A rack holds 252 glass tubes, 16 mm in diameter and 100 mm long, under a row of sampling needles, and this part guides them at mid-height. It is held between two side walls 266 mm apart and 340 mm long. The tubes stand in 14 columns and 18 rows at 18.5 mm both ways, centred across the width, with the first row 13 mm from the front end. Their round bottoms must find 12 mm seats in a floor whose top is 45 mm below this part. A guide plate 37 mm above gives each tube 0.6 mm of play. The load is only the sideways push of a hand that fits tubes. The user wants to see how full they are, and the rack gets rinsed with water. 150 a year.

A tube held by the upper plate alone could lean far enough to miss its seat. With a second hole 37 mm lower, 0.6 mm of play over some 40 mm of guided length lets the bottom wander by only about 1 mm, and the 12 mm seat then centres it.

So this is a flat plate with 252 holes of 16.6 mm. At a pitch of 18.5 mm that leaves webs of 1.9 mm, thin but hardly loaded. Drilling such webs in acrylic risks cracks; a laser cuts all holes and the outline in one go, without force.

I take clear cast acrylic of 3 mm: the levels stay visible, and it cements well to the sides once it is annealed. Solvent cement crazes a fresh laser-cut edge, so the cut plate first lies in an oven at 80 °C for two hours and cools slowly. The outline, 266 x 340 mm, fills the space between the walls, and its corners have a 2 mm radius.

The model, in build123d:

```python
"""Rack shelf. x runs from its middle, z up from its underside, and y backward from 2 mm ahead of its front end."""

from build123d import *

UP = (0, 0, 1)
DOWN = (0, 0, -1)
RIGHT = (1, 0, 0)
BACK = (0, 1, 0)
STAND, HANG = (Align.CENTER, Align.CENTER, Align.MIN), (Align.CENTER, Align.CENTER, Align.MAX)


def both(a):
    return (-a, a)


def grid(xs, ys):
    return [(x, y) for y in ys for x in xs]


TRAVERSE_TRAVEL = 340
NEEDLE_Y = 355
TUBE_D = 16
TUBE_PITCH = 18.5
CHANNELS = 14
TUBE_ROWS = 18
CHANNEL_X = [(k - (CHANNELS - 1) / 2) * TUBE_PITCH for k in range(CHANNELS)]
TUBES = grid(CHANNEL_X, [NEEDLE_Y - TRAVERSE_TRAVEL + k * TUBE_PITCH for k in range(TUBE_ROWS)])
RACK_SHEET = 3
RACK_HALF = 133
RACK_Y = (2, 342)


def on_z(points, z):
    return [(x, y, z) for x, y in points]


def facing(points, way=UP, across=None):
    """Places at the points, with their z along the way."""
    way = Vector(way)
    return [Location(Plane(p, x_dir=across or (BACK if abs(way.X) > 0.9 else RIGHT), z_dir=way)) for p in points]


def block(xs, ys, zs, r=0, mode=Mode.ADD):
    """A block between the limits, its upright edges rounded by r."""
    with BuildSketch(Plane.XY.offset(min(zs))) as outline:
        with Locations((sum(xs) / 2, sum(ys) / 2)):
            RectangleRounded(abs(xs[1] - xs[0]), abs(ys[1] - ys[0]), r) if r else Rectangle(abs(xs[1] - xs[0]), abs(ys[1] - ys[0]))
    extrude(outline.sketch, abs(zs[1] - zs[0]), mode=mode)


def drill(points, way, d, depth, blind=False):
    """Holes from the points, on a face that looks along the way; a blind one ends in the drill's point."""
    with Locations(*facing(points, way)):
        Cylinder(d / 2, depth, align=HANG, mode=Mode.SUBTRACT)
        if blind:
            with Locations(Location((0, 0, -depth), (180, 0, 0))):
                Cone(d / 2, 0, 0.3 * d, align=STAND, mode=Mode.SUBTRACT)


half = RACK_HALF
thickness = RACK_SHEET
hole = TUBE_D + 0.6

with BuildPart() as plate:
    block(both(half), RACK_Y, (0, thickness), 2)
    drill(on_z(TUBES, 0), DOWN, hole, thickness)

result = plate.part
```
